An oil gauge stands on the cover of a sealed transformer. Your part joins its tube to a steel socket on the cover, and must unscrew for service.

Heights are from the socket's shoulder, which is 66 across. Above it the socket has an M56 x 2 outside thread that ends at 15.5. A rubber gasket, 68 x 56 and 3 thick, lies on the shoulder and is to be squeezed to 2.5. The gauge's tube, 44 x 38 in aluminium 6061, starts at 18.5. Once tube and foot are one, a guide 37.7 across is pushed up through the foot into the tube.

The gauge's window must face the same way each time it is screwed home. A lifting lug stands 62 from the axis.

The joint holds oil at up to 0.35 bar in a fault, which lifts with 0.035 N/mm² x 2463 mm² = 86 N. It stands outdoors. Make 500 a year.

The foot is turned from aluminium 6061-T6, so that it can be TIG-welded to the tube. Thread and seal face are cut in one chucking, which keeps the face square to the thread and the gasket evenly pressed.

The threaded bore is 13 deep. The socket's end meets its floor when the gasket is at 2.5, and this metal stop fixes both the squeeze and the angle of the window. The last 3 of the bore are undercut, so the thread runs home.

On top, a recess 44.2 across and 3 deep centres the tube for welding. Between the two bores remains a 3 mm web with a 39 hole: it supports the tube's end and lets the 37.7 guide through.

The outside is 70, which covers the 68 gasket, leaves at least 6.75 of wall round the thread and stays 27 clear of the lifting lug. The upper edge has a 5 mm bevel. Paint goes on after welding, with thread and seal face masked.

The model, in build123d:

```python
"""Gauge foot. z = 0 is its seal face, 2.5 above the socket's shoulder."""

from math import copysign
from build123d import *

EDGE = 0.5
UNDERCUT = 3  # where a turned thread ends at a shoulder
THREAD_RELIEF = 0.25
WELD_GAP = 0.1
GAUGE_FOOT_D, GAUGE_FOOT_H, GAUGE_FOOT_BEVEL = 70, 19, 5
SOCKET_THREAD = 56
GAUGE_FOOT_DEPTH, GAUGE_TUBE_SEAT = 13, 3  # the foot's bores for socket and tube
GAUGE_D = 44
GAUGE_BORE = 38


def outline(points, plane=Plane.XZ):
    """A closed outline; a third number rounds that corner."""
    with BuildSketch(plane) as sketch:
        Polygon(*[p[:2] for p in points], align=None)
        for u, v, radius in (p for p in points if len(p) == 3):
            fillet(sketch.vertices().sort_by_distance((u, v, 0))[0], radius)
    return sketch.sketch


def turned(points):
    """A round piece from its half section (r, z)."""
    with BuildPart() as part:
        revolve(outline(points), Axis.Z)
    return part.part


def inner_thread(d, floor, mouth):
    """Half section of a threaded bore, from the undercut at its floor to its mouth."""
    r, start = d / 2, floor + copysign(UNDERCUT, mouth - floor)
    return [(r + THREAD_RELIEF, floor), (r + THREAD_RELIEF, start), (r, start), (r, mouth)]


r, tube, bore, seat = GAUGE_FOOT_D / 2, GAUGE_D / 2 + WELD_GAP, GAUGE_BORE / 2 + EDGE, GAUGE_FOOT_H - GAUGE_TUBE_SEAT
outside = [(r - EDGE, 0), (r, EDGE), (r, GAUGE_FOOT_H - GAUGE_FOOT_BEVEL), (r - GAUGE_FOOT_BEVEL, GAUGE_FOOT_H), (tube, GAUGE_FOOT_H)]

result = turned(outside + [(tube, seat), (bore, seat), (bore, GAUGE_FOOT_DEPTH), *inner_thread(SOCKET_THREAD, GAUGE_FOOT_DEPTH, 0)])
```
